- Carries the removable floor on which 15 beer bottles stand, inside the top of a round equipment tub.
- Datum: the tub's axis, at the floor's underside.
- Tub wall: 1 mm steel sheet, 182 mm inside radius.
- Floor: a 2 mm disc of 181 mm radius, held by eight stainless M4 x 8 screws from above on a 173 mm radius, every 45° from the rear. Spacers hold it 2 mm above this part; a foam seal is squeezed in that gap.
- Through the middle, equipment up to 312 mm across is lifted in and out.
- Load: 180 N of bottles, spread over the floor.
- Beer runs along the seal. The floor comes off for every service, so the threads see repeated use.
- 30 a year.

What is needed is a flat, continuous face for the seal with threads in it. A ring does both; separate lugs would leave the foam unsupported between them.

It is laser-cut from 4 mm 304 and welded into the tub. The outside radius is 181.8 mm, so it drops into the wall with 0.2 mm to spare. The bore is 328 mm, which passes the 312 mm equipment with 8 mm all round. That leaves a face 17.8 mm wide, with about 7 mm of land on each side of the threads.

The weld must run all round without a break. The foam ends at the floor's edge, 181 mm from the axis, so beer gets to the 0.2 mm gap at the wall, and between stitches it would drip on the equipment. The weld goes on the underside, as a fillet on top would lift the foam, and is laid in short runs on opposite sides in turn to keep the face flat.

The thickness follows from the screws. Of their 8 mm, the floor takes 2 and the spacer 2, and the remaining 4 mm engage the ledge's full depth. The eight holes are drilled and tapped after cutting. Stainless screws gall in 304 when they are dry, so they get anti-seize paste each time the floor goes back on.

Strength is no issue: 180 N round 1,140 mm of wall is 0.16 N per mm. The ring also keeps the thin wall round.

CAD program (build123d, mm):

```python
"""Floor ledge.

The origin is on the tub's axis at the ledge's underside, 6 mm below the floor's underside; z points up and x to the rear.
"""

from collections import namedtuple
from math import cos, radians, sin
from build123d import *

Z = Vector(0, 0, 1)
BASE = (Align.CENTER, Align.CENTER, Align.MIN)
CUT = Mode.SUBTRACT
Drilled = namedtuple("Drilled", "at along d depth tap tap_depth pitch", defaults=(0, 0, 0))
PITCH = {3: 0.5, 4: 0.7, 5: 0.8, 6: 1, 8: 1.25, 10: 1.5}
TAP_DRILL = {3: 2.5, 4: 3.3, 5: 4.2, 6: 5, 8: 6.8, 10: 8.5}


def polar(r, angle):
    return r * cos(radians(angle)), r * sin(radians(angle))


def tapped(at, along, size, deep, through=False):
    return Drilled(at, along, TAP_DRILL[size], deep + (0 if through else 3 * PITCH[size]), size, deep)


TUB_R, TUB_T = 183, 1
TUB_RING_T, TUB_RING_BORE, TUB_SCREW_R = 4, 328, 173
TUB_RING_R = TUB_R - TUB_T - 0.2
FLOOR_SCREWS = [polar(TUB_SCREW_R, 45 * k) for k in range(8)]
LEDGE_HOLES = [tapped((x, y, TUB_RING_T), -Z, 4, TUB_RING_T, through=True) for x, y in FLOOR_SCREWS]


def drill(holes):
    """Cuts the listed holes in the part being built; a tapped one at its major diameter."""
    for hole in holes:
        with Locations(Plane(hole.at, z_dir=hole.along)):
            Cylinder(hole.d / 2, hole.depth, align=BASE, mode=CUT)
            if hole.tap:
                Cylinder(hole.tap / 2, hole.tap_depth, align=BASE, mode=CUT)


def tub_ring_blank():
    with BuildSketch() as blank:
        Circle(TUB_RING_R)
        Circle(TUB_RING_BORE / 2, mode=CUT)
    return blank.sketch


blank = tub_ring_blank()
thick = TUB_RING_T
holes = LEDGE_HOLES

with BuildPart() as piece:
    extrude(blank, thick)
    drill(holes)

result = piece.part
```
